A ring-shaped piston squeezes the disc pack that locks a rotary table. It slides in a ring cylinder of 200 mm inner and 240 mm outer diameter, with oil at 34.5 bar behind it. From the cylinder's end wall, the released pack begins at 15.6 mm; the piston must stand 0.2 mm short of it at rest, then follow 0.6 mm further, pressing only between 225 and 240 mm diameter. A fixed ring, 223 mm outside, has its rear face 11 mm from the end wall and takes the return springs, which are 6 mm outside, 9 mm long as fitted and give 31 N each. At least 1,000 N must return the piston against about 280 N of seal drag. Gear oil wets the front. Yearly need: 50.

The oil pushes with 3.45 × π/4 × (240² − 200²) = 47.7 kN. A ring turned from C45 carries that easily, and all its features are round.

It is 15.4 long, which leaves the 0.2 gap. A nose with a 225 bore steps forward past the fixed ring and presses on the pack at about 10 MPa.

Both diameters have 0.1 play, and each has a groove for a 3 mm O-ring, 4 wide and 2.5 deep. That squeezes the rings lightly, since they slide.

36 springs give 1,116 N, four times the drag. Their 6.6 pockets lie on a 216 circle, not in the middle of the ring, so that they open inside the nose with 1.2 to spare. They leave 2.1 of wall to the inner seal groove and a floor of 2, so the springs take no extra length.

The part in build123d (millimetres):

```python
"""Clamp piston. The cylinder's end wall is at z = 111, and the disc pack lies toward -Z."""

from math import cos, radians, sin
from build123d import *

PZ = (0, 0, 1)
STANDING = (Align.CENTER, Align.CENTER, Align.MIN)


def circle_of(count, diameter, z, start=0.0):
    """Evenly spaced places on a bolt circle about Z."""
    angles = [radians(start + 360 * k / count) for k in range(count)]
    return [(diameter / 2 * cos(a), diameter / 2 * sin(a), z) for a in angles]


PISTON_PLAY = 0.1
GLAND_DEPTH, SLIDING_GLAND, GLAND_WIDTH = 0.8, 0.85, 4 / 3  # O-ring grooves, in cords; the pistons' rings are squeezed less
CLAMP_WALL = 90
DISC_PAIRS = 3
DISC_T = 0.8
DISC_GAP = 0.1
SPACER_T = DISC_T + 2 * DISC_GAP
DISC_PITCH = DISC_T + SPACER_T
CASING_FRONT = CLAMP_WALL + DISC_PAIRS * DISC_PITCH
PISTON_BORE, PISTON_D, PISTON_SHOULDER, PISTON_BACK, CLAMP_STROKE = 200, 240, 101.5, 111, 0.2
PISTON_ORING_AT = 107
PISTON_NOSE_BORE = 225
SPRING_SEAT = 100
SPRING_FITTED = 9
SPRING_COUNT, SPRING_PCD, SPRING_POCKET = 36, 216, 6.6  # together four times the drag of the piston's O-rings
CLAMP_SPRINGS = circle_of(SPRING_COUNT, SPRING_PCD, SPRING_SEAT)


def towards(place, way, depth=0.0):
    """A place whose Z points along way, depth further on."""
    return Plane(Vector(place) + Vector(way) * depth, z_dir=way).location


def half_section(*corners):
    """Half the section of a turned piece, from corners (diameter, z) or (diameter, z, chamfer)."""
    with BuildSketch(Plane.XZ) as section:
        Polygon(*[(c[0] / 2, c[1]) for c in corners], align=None)
        for d, z, size in (c for c in corners if len(c) == 3):
            chamfer(section.vertices().sort_by_distance((d / 2, z, 0))[0], size)
    return section.sketch


def holes(places, way, *steps):
    """Holes from places along way; each step is (diameter, depth)."""
    with Locations(*[towards(p, way) for p in places]):
        for d, depth in steps:
            Cylinder(d / 2, depth, align=STANDING, mode=Mode.SUBTRACT)


def groove(d0, d1, start, end):
    revolve(half_section((d0, start), (d1, start), (d1, end), (d0, end)), Axis.Z, mode=Mode.SUBTRACT)


def outer_gland(bore, z, cord, depth=GLAND_DEPTH):
    """The groove of an O-ring that seals in a bore."""
    groove(bore - 2 * depth * cord, bore + 1, z - GLAND_WIDTH * cord / 2, z + GLAND_WIDTH * cord / 2)


def inner_gland(shaft, z, cord, depth=GLAND_DEPTH):
    """The groove of an O-ring that seals on a shaft."""
    groove(shaft - 1, shaft + 2 * depth * cord, z - GLAND_WIDTH * cord / 2, z + GLAND_WIDTH * cord / 2)


bore, outside, nose = PISTON_BORE + PISTON_PLAY, PISTON_D - PISTON_PLAY, CASING_FRONT + CLAMP_STROKE
with BuildPart() as piston:
    revolve(half_section((bore, PISTON_SHOULDER), (PISTON_NOSE_BORE, PISTON_SHOULDER), (PISTON_NOSE_BORE, nose, 0.5),
                         (outside, nose, 0.5), (outside, PISTON_BACK, 0.5), (bore, PISTON_BACK, 0.5)), Axis.Z)
    outer_gland(PISTON_D, PISTON_ORING_AT, 3, SLIDING_GLAND)
    inner_gland(PISTON_BORE, PISTON_ORING_AT, 3, SLIDING_GLAND)
    holes(CLAMP_SPRINGS, PZ, (SPRING_POCKET, SPRING_FITTED))

result = piston.part
```
